- The light-coloured top and sides of a robot's camera head, fitted flush into a dark frame made of a back and a face. The face goes on last, from the front.
- Datum: the head's tilt axis, x forward, z up. In side view the head's corners are 84/72 and 75/213 in front, −31/215 and −61/100 behind.
- Half width: 68 at the line between the lower corners, about 57 at the crown.
- The frame keeps a 5 mm rim along face and back, and ends 2 mm above the lower line.
- Its lips lie 2.65 mm below the outer skin behind the front and rear edges.
- No load but handling; no visible screws wanted.
- 100 a year.

At this volume a mould for a curved shell would not pay, so the hood is sintered in nylon and painted.

It needs no screws. In side view the front edge leans back and the rear edge leans forward, so the hood is longer at the bottom than at the top. Once the face closes the frame, the two rims hold it like a wedge and it cannot come out. But the edges lean by only 4° and 15°, so with 0.5 mm of play at each the hood alone would still rise about 3 mm before they bite. Two dabs of silicone on top of the front lip and two on the rear one hold it down. It is laid on the back first, and the face traps it. To take the face off again, the silicone has to be torn, and is then laid anew.

The wall is 2.4 mm, which leaves 0.25 mm over the frame's lips. The edges stand 0.5 mm off the frame all round: the frame is sintered and painted too, hood and opening each scatter by about 0.4 mm over their 135 mm, and paint on four edges takes another 0.2 mm. These add up to 1 mm, which is the play that the gaps in front and behind give together. With gaps of 0.15 mm there would be only 0.3 mm, and the face might not close. The joint line is even if the hood is centred while the silicone sets. The long upper edges are rounded at 16 mm, which softens the crown and stiffens the shell. There are no holes, ribs or bosses, so nothing shows through the paint.

The model, in CadQuery:

```python
"""Head hood."""

import cadquery as cq

HEAD_SIDE = [(63, 46), (84, 72), (75, 213), (-31, 215), (-61, 100), (-35, 60)]  # from the tilt axis: chin, belt, brow, and back again
HEAD_HALF, HEAD_WALL, HEAD_RIM, HOOD_CORNER = (52, 68, 57), 2.4, 5, 12
LEFT = (0, 1, 0)

BELT = cq.Vector(HEAD_SIDE[1][0] - HEAD_SIDE[4][0], 0, HEAD_SIDE[1][1] - HEAD_SIDE[4][1]).normalized()


def head_body(wall=0):
    """The head that far under its skin."""
    chin, belt, crown = HEAD_HALF
    plane = cq.Plane(origin=(HEAD_SIDE[1][0], 0, HEAD_SIDE[1][1]), xDir=LEFT, normal=BELT)
    front_view = [(-chin + 8, -45), (chin - 8, -45), (belt, 0), (crown - 2.5, 165), (2.5 - crown, 165), (-belt, 0)]
    side = cq.Workplane("XZ").polyline(HEAD_SIDE).close()
    front = cq.Workplane(plane).polyline(front_view).close()
    if wall:
        side, front = side.offset2D(-wall), front.offset2D(-wall)
    body = side.extrude(100, both=True).intersect(front.extrude(200, both=True))
    return body.faces(">Z").edges("<Y or >Y").fillet(16 - wall)


def head_zone(rim, gap=0, drop=0):
    """Side view of what the white hood takes: above the belt, and a rim short of face and back."""
    _, front, brow, nape, rear, _ = HEAD_SIDE
    corners = [
        (front[0], front[1] - rim - drop),
        (2 * brow[0] - front[0], 2 * brow[1] - front[1]),
        (2 * nape[0] - rear[0], 2 * nape[1] - rear[1]),
        (rear[0], rear[1] - rim - drop),
    ]
    return (
        cq.Workplane("XZ")
        .polyline(corners)
        .close()
        .offset2D(-(rim + gap))
        .extrude(100, both=True)
        .edges("|Y and (<Z or <X)")
        .fillet(HOOD_CORNER - gap)
    )


hood = (
    head_body()
    .intersect(head_zone(HEAD_RIM, 0.5, -2))  # that far off the frame all round, for scatter and paint
    .cut(head_body(HEAD_WALL))
)

result = hood
```
